In a robot mop the body turns endlessly on its drive unit and also floats up and down on a spring. One bearing piece has to allow both. The drive unit's deck is the datum, heights upward.
- Post: 6.8 mm across at 1.5 mm height, tapering 0.55° per side, with a flat 2.8 mm off-axis. The bearing slides on it and must not turn.
- Post top at 17 mm, under a 12 mm washer.
- Spring: 10.4 mm inside, 11.8 mm outside, from the deck to 10 mm. It pushes up with 3.5 N.
- Body: a tower rests on the bearing at 11.5 mm and turns round it at 22 rpm, in a bore of 10.15 mm, 4 mm high.
- Float: 1.5 mm each way, with stops; 100 N downward if someone leans on the robot.
- 100,000 a year.

Sliding on plastic one way and turning under plastic the other calls for a low-friction material, so the bush is moulded in acetal.

A flange, 13 mm across and 1.5 mm thick, separates the two jobs. The spring pushes on its underside and the body turns on its top. Above it a 10 mm sleeve centres the body's bore; below it the sleeve goes down inside the spring.

The bore copies the post, taper and flat included, with 0.1 mm of play all round. The flat stops the bush from turning with the body and winding against the spring.

The bush is 14 mm long, from 1.5 to 15.5 mm, so its own ends are the float's stops: deck below, washer above. If 100 N lands on the lower end, its ring of at least 24 mm² sees about 4 MPa. The shear at the flange's root is 100 / (π × 10 × 1.5) = 2 MPa.

The model, in CadQuery:

```python
"""Pivot bush. It slides on the post. The float spring pushes its flange up, and the body's tower turns on that flange; its ends are the float's stops.
z = 0 is the floor, 39 mm below the drive unit's deck."""

from math import radians, sqrt, tan
import cadquery as cq

DRAFT = 0.7
LEAD_IN = 0.3
DECK_Z = 39
FLOAT = 1.5  # the body rises or sinks so far on the drive unit, as the mop's pad swells or mats
SPRING_FITTED = 10
POST_D, POST_FLAT, THRUST_Z = 6.8, 2.8, DECK_Z + FLOAT
BUSH_D, BUSH_BORE, BUSH_FLANGE, FLANGE_Z = 10, 7, 13, DECK_Z + SPRING_FITTED
HUB_Z, HUB_TOP = FLANGE_Z + 1.5, FLANGE_Z + 5.5


def lean(height, angle=DRAFT):
    return abs(height) * tan(radians(angle))


def post_section(z, play=0):
    """The drafted post at height z; its flat keeps the pivot bush from turning on the spring."""
    taper = lean(z - THRUST_Z, 0.55)
    radius, flat = POST_D / 2 + play - taper, POST_FLAT + play - taper
    half = sqrt(radius**2 - flat**2)
    return (
        cq.Workplane("XY", origin=(0, 0, z))
        .moveTo(flat, half)
        .threePointArc((-radius, 0), (flat, -half))
        .close()
        .val()
    )


sleeve, play = BUSH_D / 2, (BUSH_BORE - POST_D) / 2
bore = cq.Solid.makeLoft(
    [post_section(THRUST_Z, play + LEAD_IN), post_section(THRUST_Z + LEAD_IN, play), post_section(HUB_TOP, play)],
    True,
)
bush = (
    cq.Workplane("XZ")
    .polyline([
        (0, THRUST_Z),
        (sleeve - LEAD_IN, THRUST_Z),
        (sleeve, THRUST_Z + 0.5),
        (sleeve + lean(FLANGE_Z - THRUST_Z), FLANGE_Z),
        (BUSH_FLANGE / 2, FLANGE_Z),
        (BUSH_FLANGE / 2 - 0.05, HUB_Z),
        (sleeve, HUB_Z),
        (sleeve, HUB_TOP - 0.5),
        (sleeve - LEAD_IN, HUB_TOP),
        (0, HUB_TOP),
    ])
    .close()
    .revolve(360, (0, 0, 0), (0, 1, 0))
    .cut(cq.Workplane(obj=bore))
)

result = bush
```
